On the front of a drone's radio drum a round disc turns endlessly at up to 90°/s inside a fixed plastic shell. A ring must finish the shell's opening and keep driven rain out of the gap, without rubbing. It is visible, and should read as a clean line round the disc.

Depths are from the shell's outer face:
- Shell: 1.2 mm thick, with a 132.4 mm opening. Its inner face is flat out to 150 mm across.
- Disc: 127 mm across, 3 mm thick, its front flush with the shell. It is fitted last, from outside.
- Behind the disc a foam collar, 120 mm across and 10 mm deep, turns with it.
- Shell and disc may be up to 0.6 mm off centre.
- There is no load beyond wind and handling.

Production is 40 drums a year.

A rubbing seal would drag on the motor and wear, so I keep rain out with a labyrinth. The ring is turned from 6061 tube in soft jaws, because it is thin for its diameter, then parted off and left bare.

Its front is 132 mm outside and 129 mm inside, a visible line 1.5 mm wide, flush with the shell. That leaves 1 mm round the disc. Shell and disc may be 0.6 mm off centre, and the ring can be bonded another 0.2 mm off centre in the shell's opening, so at worst 0.2 mm stays free.

Behind the shell the ring widens to 137 mm. This shoulder lies against the inner face, where it is bonded, and the ring cannot come out forwards.

A lip, 1.2 mm thick, reaches in behind the disc to 123.8 mm. It overlaps the disc's edge by 1.6 mm and lies 1.2 mm behind it. Water that enters the gap must turn twice to get past. The foam collar still clears the lip by 1.9 mm, and the disc goes in from outside without meeting it.

The part in build123d (millimetres):

```python
"""Face ring."""

from functools import cache
from build123d import *

SKIN = 1.2
RING_D = 132
DISC_D = 127
DISC_T = 3


def outline(points, plane=Plane.XY):
    """A polygon; a corner with a third number is rounded to that radius."""
    with BuildSketch(plane) as sketch:
        Polygon(*[p[:2] for p in points], align=None)
        for x, y, radius in (p for p in points if len(p) > 2):
            fillet(sketch.vertices().sort_by_distance((x, y, 0))[0], radius)
    return sketch.sketch


def turned(profile, mode=Mode.ADD):
    """A body of revolution about Z from (radius, z) corners."""
    revolve(outline(profile, Plane.XZ), Axis.Z, mode=mode)


def face_ring_profile():
    r, bore, lip = RING_D / 2, DISC_D / 2 + 1, -DISC_T - 1.2
    return [(bore, 0), (r - 0.3, 0), (r, -0.3), (r, -SKIN), (r + 2.5, -SKIN), (r + 2.5, lip - 1.2), (bore - 2.6, lip - 1.2), (bore - 2.6, lip), (bore, lip)]


@cache
def make_face_ring():
    """The bright line round the face disc. Its lip behind the disc is the roll joint's labyrinth."""
    with BuildPart() as ring:
        turned(face_ring_profile())
    return ring.part


result = make_face_ring()
```
